A stepper motor hangs from its own flange, and four columns carry that flange above a base plate. You design the column; we use 80 a year.

Measure from the base's top face, on the column's axis. The base is 5 mm thick and has a countersunk M5 hole there. The flange's underside is at 87 mm; it is 4.5 mm thick, with an M5 hole countersunk from above. The columns stand on a 69.6 mm square round the motor's body, which is 83 mm in diameter.

Each column takes a quarter of the motor's 2.2 N m reaction, which is 11 N sideways, and about 6 N of weight. Water and dilute acid may drip on it.

Height and screws are given, so the choice left is the section. I take 9 mm round stainless bar, faced to 87 mm and tapped M5 at both ends, 9 mm deep. Bright bar needs no turning on its outside and no coating against drips.

The column's centre lies 49.2 mm from the motor's axis, so 9 mm leaves 3.2 mm to the motor's body. It also leaves 2 mm of wall round the thread.

Held at both ends, the post bends with 11 x 87 / 2 = 480 N mm. Through the threaded end that is about 7 MPa, so strength doesn't ask for more. The end edges have 0.3 mm chamfers.

CAD program (CadQuery, mm):

```python
"""Motor post."""

import cadquery as cq

PITCH = {2: 0.4, 2.5: 0.45, 3: 0.5, 4: 0.7, 5: 0.8}

FOOT_H = 10
BASE_T = 5
DECK = FOOT_H + BASE_T
MOTOR_FACE = 106.5
MOTOR_FLANGE_T = 4.5
POST_D, POST_L = 9, MOTOR_FACE - MOTOR_FLANGE_T - DECK


def tapped(m, depth):
    pitch = PITCH[m]
    d = m - pitch
    drill_depth = depth + 3 * pitch
    return (
        cq.Workplane("XZ")
        .moveTo(0, 0)
        .lineTo(m / 2, 0)
        .lineTo(m / 2, depth)
        .lineTo(d / 2, depth)
        .lineTo(d / 2, drill_depth)
        .lineTo(0, drill_depth + 0.3 * d)  # the drill's point
        .close()
        .revolve(360, (0, 0), (0, 1))
    )


hole = tapped(5, 9)

result = (
    cq.Workplane("XY")
    .circle(POST_D / 2)
    .extrude(POST_L)
    .faces("<Z or >Z")
    .edges()
    .chamfer(0.3)
    .cut(hole)
    .cut(hole.mirror("XY", (0, 0, POST_L / 2)))
)
```
